One digit of the day on a date stamp is printed by an endless band that runs round a finger-driven drum and over a narrow bridge. Distances are from the drum's centre.

- Drum: radius 6 mm, with seven rounded flutes, radius 2.2 and 0.6 deep.
- Bridge: face 21.2 away, 5.2 wide, corners of radius 0.6. A groove like the drum's flutes runs across its middle.
- The printing face must lie 22.8 away, level with the text beside it.
- Free width between the drum's flange and a partition: 2.9 mm.
- 12 places, for characters up to 4 mm high.
- The band alone must keep the chosen digit in line; there is no click spring.
- It carries stamp ink and prints with about 0.4 N a character.

Each stamp has two, so 200,000 a year are needed.

The band must bend round small corners, take ink and spring back, so it is NBR rubber. It is pressed and cured in a segment mould, in the shape in which it runs.

The heights follow from the bridge: 21.2 mm plus a 0.8 mm web and 0.8 mm of type makes 22.8 mm. Each of the ten type blocks is 4 mm long. The band is 2.6 mm wide and leaves 0.3 mm in its gap.

A plain block would print a rectangle of 4 by 2.6 mm. So each block is a digit from 0 to 9 in mirror image, and the rubber round it is taken down 0.8 mm to the web. The digits are squared, 4 mm high and 2.6 mm wide, with strokes of 0.6 mm; the 1 is a single stroke. The two places left over bear no type and print nothing, which serves for the tens of the first nine days. The digits have a top, so both bands of a stamp are fitted the same way round.

Behind every place is a bump of 2.2 mm radius, 0.6 mm high. On the drum the bumps are driven by the flutes; on the bridge one drops into the groove and centres the digit.

Stretch supplies the force for that. The band is moulded for a drum 0.5 mm smaller in radius, 67.3 mm round the middle of its web, and runs at 69.0 mm. That is 2.5% of stretch. Over 12 places the pitch becomes 5.75 mm, which matches a seventh of a turn.

CAD program (FreeCAD, mm):

```python
"""Day band. The origin is not the drum's centre but lies 13.3 mm from it, toward the bridge; y points to the printing face, z across the band."""

import FreeCAD as App
import Part
from FreeCAD import Vector
from math import acos, atan2, cos, degrees, hypot, pi, sin

PLAY = 0.2
SNUG = 0.1
FACE_Z = 9.5
WHEEL_Z = -13.3
WHEEL_T = 1.4
WHEEL_PITCH = 8.2
DRUM_R = 6
PARTITION_X = 0.5
BAND_WEB, TYPE_H, TYPE_L, TYPE_COUNT, BAND_STRETCH = 0.8, 0.8, 4, 12, 0.5  # a band is moulded that much smaller than its drum
BUMP_R, BUMP_H = 2.2, 0.6  # behind each place a bump, which the drum's flutes drive and the bridge's groove holds in line
BRIDGE_R = 0.6
BRIDGE_Z = FACE_Z - BAND_WEB - TYPE_H
DAY_DRUM = (WHEEL_PITCH - WHEEL_T) / 2 - PARTITION_X - SNUG
# What is cut from a block to leave each digit: left, right, foot and top, from the block's middle and as printed. Strokes are 0.6 wide
DIGITS = [
    [(-0.7, 0.7, -1.4, 1.4)],  # 0
    [(-2, -0.3, -3, 3), (0.3, 2, -3, 3)],  # 1
    [(-2, 0.7, 0.3, 1.4), (-0.7, 2, -1.4, -0.3)],  # 2
    [(-2, 0.7, 0.3, 1.4), (-2, 0.7, -1.4, -0.3)],  # 3
    [(-0.7, 0.7, 0.3, 3), (-2, 0.7, -3, -0.3)],  # 4
    [(-0.7, 2, 0.3, 1.4), (-2, 0.7, -1.4, -0.3)],  # 5
    [(-0.7, 2, 0.3, 1.4), (-0.7, 0.7, -1.4, -0.3)],  # 6
    [(-2, 0.7, -3, 1.4)],  # 7
    [(-0.7, 0.7, 0.3, 1.4), (-0.7, 0.7, -1.4, -0.3)],  # 8
    [(-0.7, 0.7, 0.3, 1.4), (-2, 0.7, -1.4, -0.3)],  # 9
]


def band_run(grow):
    """Half the run of a band, from the middle of the bridge to the bottom of its drum."""
    drum, corner, centre = DRUM_R - BAND_STRETCH, Vector(TYPE_L / 2, BRIDGE_Z - BRIDGE_R, 0), Vector(0, WHEEL_Z, 0)
    reach = corner - centre
    angle = atan2(reach.y, reach.x) - acos((drum - BRIDGE_R) / hypot(reach.x, reach.y))

    def on_bridge(a):
        return corner + Vector(cos(a), sin(a), 0) * (BRIDGE_R + grow)

    def on_drum(a):
        return centre + Vector(cos(a), sin(a), 0) * (drum + grow)

    bend = on_bridge(angle)
    flank = on_drum(angle)
    top = Vector(corner.x, BRIDGE_Z + grow, 0)
    bottom = Vector(0, WHEEL_Z - drum - grow, 0)
    return [
        Part.LineSegment(Vector(0, BRIDGE_Z + grow, 0), top).toShape(),
        Part.Arc(top, on_bridge((angle + pi / 2) / 2), bend).toShape(),
        Part.LineSegment(bend, flank).toShape(),
        Part.Arc(flank, on_drum((angle - pi / 2) / 2), bottom).toShape(),
    ]


def place_at(run, distance):
    """The place that far along a run: x follows the run, y points out of the band."""
    for edge in run:
        if distance < edge.Length + 1e-6:
            break
        distance -= edge.Length
    u = edge.getParameterByLength(min(distance, edge.Length))
    along = edge.tangentAt(u)
    return App.Placement(edge.valueAt(u), App.Rotation(Vector(0, 0, 1), degrees(atan2(along.y, along.x))))


def filled_run(grow, width):
    """All that a band's whole run encloses, as a solid."""
    run = band_run(grow)
    closing = Part.makeLine(run[-1].Vertexes[-1].Point, run[0].Vertexes[0].Point)
    half = Part.Face(Part.Wire(run + [closing])).extrude(Vector(0, 0, width))
    whole = half.fuse(half.mirror(Vector(0, 0, 0), Vector(1, 0, 0)))
    return whole.translated(Vector(0, 0, -width / 2))


width = DAY_DRUM - PLAY

middle = band_run(BAND_WEB / 2)
length = sum(edge.Length for edge in middle)
stations = [place_at(middle, length * 2 * k / TYPE_COUNT) for k in range(TYPE_COUNT // 2 + 1)]
places = stations + [  # all 12: the run goes on up the other half, from the drum back to the bridge
    App.Placement(Vector(-station.Base.x, station.Base.y, 0), station.Rotation.inverted())
    for station in stations[-2:0:-1]
]

piece = filled_run(BAND_WEB, width)
core = filled_run(0, width)
bumps = []
for place in places:
    bump = Part.makeCylinder(BUMP_R, width, Vector(0, BUMP_R - BUMP_H - BAND_WEB / 2, -width / 2))
    bump.Placement = place
    bumps.append(bump)
core = core.cut(bumps)

blocks = []
for place, gaps in zip(places, DIGITS):  # the last two places stay blank
    block_h = BAND_WEB + 2 * TYPE_H
    block = Part.makeBox(TYPE_L, block_h, width, Vector(-TYPE_L / 2, -block_h / 2, -width / 2))
    for left, right, foot, top in gaps:
        # a digit's top points against the run and its right to +z: a mirror image, seen from outside
        gap_h = BAND_WEB + 4 * TYPE_H
        gap = Part.makeBox(top - foot, gap_h, right - left, Vector(-top, -gap_h / 2, left))
        block = block.cut(gap)
    block.Placement = place
    blocks.append(block)

result = piece.multiFuse(blocks).cut(core).removeSplitter()
Part.show(result)
```
